A hydraulic piston on one side of a gearcase closes a clutch on the other, by a rod through the hollow clutch shaft. Design the rod.

Datum: the piston's outer face, positive toward the clutch.
- The piston floor is 4 mm thick with an 8.4 mm hole. An M8 nut, 9.2 mm high, bears on its outer face, where a thrust bearing lets it turn. The cylinder's cap closes the space 28 mm beyond that face.
- The shaft's bore is 10 mm, from 47 to 407 mm. Gear oil must not creep along it to the dry clutch.
- The pressure plate has an M8 thread from 411 to 421 mm, then a lock nut 6.8 mm high.
- A mechanic must be able to turn the rod from the clutch end as the linings wear. A guard leaves room to 465 mm.
- Pull: 4.0 kN, at each engagement.
- The rod turns with the pressure plate, at up to 1,300 rpm. The piston never turns, and the shaft stands while the clutch is open.
- 200 needed yearly.

Bright C45 rod, 9.5 mm in diameter, slides in the 10 mm bore and needs turning only at its ends and at one groove.

Both ends are M8. Their stress area sets the strength: 3,980 / 36.6 = 109 MPa. At the piston the rod steps down to 8 mm, 6 mm inside the outer face, so it passes the piston's floor. It ends 13 mm beyond that face, which fills the nut and stays 15 mm clear of the cap.

At 396 mm, still inside the shaft, a groove of 7.5 mm diameter holds a 1.5 mm O-ring against the oil. The rod's section there is larger than in the threads. While the clutch is open, the ring rubs in the standing shaft at up to π × 0.010 × 1,300 / 60 = 0.68 m/s. The oil that reaches it has no pressure, but the ring will wear all the time that the engine runs with the clutch open, and the linings only as it closes. A trial must show for how many hours the ring stays tight; it is renewed before they are up, and whenever the linings are.

The clutch end reaches 436 mm, 8 mm past the lock nut. A 3 mm cross hole takes a tommy bar for adjusting. It lies outside the nut, so the pull does not pass through it.

The part in build123d (millimetres):

```python
"""Pull rod. Screwed through the pressure plate and locked, so that it can be set as the linings wear.

z runs toward the clutch; the piston's outer face lies at z = -120.
"""

import math
from build123d import *

def polar(at, radius, angle):
    return (at[0] + radius * math.cos(math.radians(angle)), at[1] + radius * math.sin(math.radians(angle)))


ROD_D = 9.5
ROD_THREAD = (285, 316)
ROD_RING = (7.5, 1.5)
ROD_RING_X = 276
PISTON_X = (102, 120)
ROD_END = 133
BASE = (Align.CENTER, Align.CENTER, Align.MIN)


def outline(points, plane=Plane.XY):
    """A closed outline through (u, v) or (u, v, corner radius)."""
    with BuildSketch() as flat:
        corners = [p[:2] for p in points]
        turning = sum(a[0] * b[1] - a[1] * b[0] for a, b in zip(corners, corners[1:] + corners[:1]))
        Polygon(*(corners if turning > 0 else corners[::-1]), align=None)
        for p in points:
            if p[2:] and p[2]:
                fillet(flat.vertices().sort_by_distance((p[0], p[1], 0))[0], p[2])
    return plane * flat.sketch


def heading(a, b):
    return math.degrees(math.atan2(b[1] - a[1], b[0] - a[0]))


def stepped(start, outside, bore=(), edge=0.5):
    """Half section of a turned piece: (diameter, up to z) outside and in the bore, with a lead-in on every outer corner that has room for it."""
    def run(steps):
        ends = [start, *[z for _, z in steps]]
        return [(d / 2, z) for (d, _), a, b in zip(steps, ends, ends[1:]) for z in (a, b)]
    points = run(outside) + run(bore or [(0, outside[-1][1])])[::-1]
    broken = []
    for a, p, b in zip(points[-1:] + points[:-1], points, points[1:] + points[:1]):
        convex = (p[0] - a[0]) * (b[1] - p[1]) - (p[1] - a[1]) * (b[0] - p[0]) > 0
        if convex and p[0] and min(math.dist(a, p), math.dist(b, p)) >= 2 * edge:
            broken += [polar(p, edge, heading(p, a)), polar(p, edge, heading(p, b))]
        else:
            broken.append(p)
    return outline(broken, Plane.XZ)


def turned(start, outside, bore=(), edge=0.5):
    revolve(stepped(start, outside, bore, edge), Axis.Z)


def bar(d, z0, z1, at=((0, 0),), plane=Plane.XY, mode=Mode.ADD):
    """Round bosses from z0 to z1 above the plane."""
    with Locations(*[plane.location * Pos(*p, min(z0, z1)) for p in at]):
        Cylinder(d / 2, abs(z1 - z0), align=BASE, mode=mode)


def drill(d, at=((0, 0),), z0=-1000, z1=1000, plane=Plane.XY):
    bar(d, z0, z1, at, plane, Mode.SUBTRACT)


def ring_groove(ring, z):
    """For an O-ring (bore, cord) on a shaft."""
    bore, half = ring[0], ring[1] * 2 / 3
    revolve(outline([(bore / 2, z - half), (bore, z - half), (bore, z + half), (bore / 2, z + half)], Plane.XZ), Axis.Z, mode=Mode.SUBTRACT)


with BuildPart() as rod:
    turned(-ROD_END, [(8, 6 - PISTON_X[1]), (ROD_D, ROD_THREAD[0]), (8, ROD_THREAD[1])])
    ring_groove(ROD_RING, ROD_RING_X)
    drill(3, [(0, ROD_THREAD[1] - 4.5)], plane=Plane.XZ)  # for a tommy bar

result = rod.part
```
